A 28 kg drone lands vertically at up to 1 m/s on two front legs and a stiff rear one. This is the load-bearing part of the left front leg, which must give under the landing.

Take the middle of its seat on the hull's side as datum. The seat faces outward and 6 degrees down, and has four M4 threads, 50 mm fore and aft by 36 mm up and down. The foot touches the ground 292 mm further out, 240 mm lower and 18 mm further forward, and takes 300 N upward. A fairing hides the leg and is pushed on from the foot's end. It is bonded on, and its solid end forms the foot and passes the load to this part's tip. Its straight blade slopes 31.4 degrees below level and narrows from 92 to 44 mm in chord and from 17 to 11 mm in thickness. Thirty are needed a year.

The leg has to bend far without yielding, so I want high strength and even stress along its length. A 6 mm plate of 7075-T6, laser-cut and rolled, does that without tooling.

From seat to blade it turns 90 + 6 - 31.4 = 64.6 degrees. The inner radius is 57 mm, which strains the outer fibres by 3/60, or 5%; a tight fold would risk cracking this alloy.

The width falls from 66 mm at the seat to 46 mm after the bend and 12 mm at the tip. After the bend the foot's lever is 263 mm: 300 x 263 / (46 x 6² / 6) = 286 MPa, against a yield of about 500 MPa. Halfway down the blade the stress is still above 240 MPa, so most of the metal works as a spring. I estimate about 70 mm of travel at 300 N for the bare spring. The bonded fairing bends with it and stiffens it, so the leg will give less; this is to be tested with the fairing on. A 26 x 28 mm window lightens the seat between its screws.

CAD program (build123d, mm):

```python
"""Left leg spring. The origin is the middle of the seat on the hull's side; x runs down along the seat, y aft, z outward, square to the seat."""

import math
from itertools import accumulate
from build123d import *

LEG_LEAN = 6
LEG_BOLTS = (50, 36)
CLEAR = {3: 3.4, 4: 4.5}
LEAF_T, LEAF_TAB, LEAF_R, LEAF_SLOPE, LEAF_L = 6, 54, 57, 31.4, 277
LEAF_EDGES = ((-33, 33), (-28, 18), (-28, -16))  # front and rear edge at the tab, after the knee and at the tip
LEAF_BEND = 90 + LEG_LEAN - LEAF_SLOPE
LEAF_KNEE_L = math.radians(LEAF_BEND) * (LEAF_R + LEAF_T / 2)


def spot(place, x=0.0, y=0.0, z=0.0):
    return (place * Pos(x, y, z)).position


def grid(across, along):
    return [Pos(x * across / 2, y * along / 2, 0) for x in (-1, 1) for y in (-1, 1)]


def leaf_plan(part):
    """The flat spring's tab (0), knee (1) or blade (2); x runs down the leg from the middle of the tab."""
    xs = list(accumulate((-LEAF_TAB / 2, LEAF_TAB, LEAF_KNEE_L, LEAF_L)))[part:]
    start, end = (LEAF_EDGES[0], *LEAF_EDGES)[part:part + 2]
    with BuildSketch() as plan:
        Polygon((xs[0], start[0]), (xs[1], end[0]), (xs[1], end[1]), (xs[0], start[1]), align=None)
        if part == 0:
            fillet(plan.vertices().group_by(Axis.X)[0], 4)
            with Locations(*grid(*LEG_BOLTS[::-1])):
                Circle(CLEAR[4] / 2, mode=Mode.SUBTRACT)
            with Locations((-6, 0)):
                RectangleRounded(26, 28, 9, mode=Mode.SUBTRACT)
        if part == 2:
            fillet(plan.vertices().group_by(Axis.X)[-1], 3)
    return plan.sketch


def round_the_knee(share):
    return Pos(LEAF_TAB / 2, 0, LEAF_T + LEAF_R) * Rot(0, -LEAF_BEND * share, 0) * Pos(0, 0, -LEAF_T - LEAF_R)


LEAF_BLADE = round_the_knee(1) * Pos(-LEAF_TAB / 2 - LEAF_KNEE_L, 0, 0)

sections = []
for share in (k / 6 for k in range(7)):
    front, rear = (a + (b - a) * share for a, b in zip(*LEAF_EDGES[:2]))
    sections.append(Wire.make_polygon([spot(round_the_knee(share), 0, y, z) for y, z in ((front, 0), (rear, 0), (rear, LEAF_T), (front, LEAF_T))]))
with BuildPart() as spring:
    extrude(leaf_plan(0), LEAF_T)
    add(Solid.make_loft(sections))
    extrude(LEAF_BLADE * leaf_plan(2), LEAF_T)

result = spring.part
```
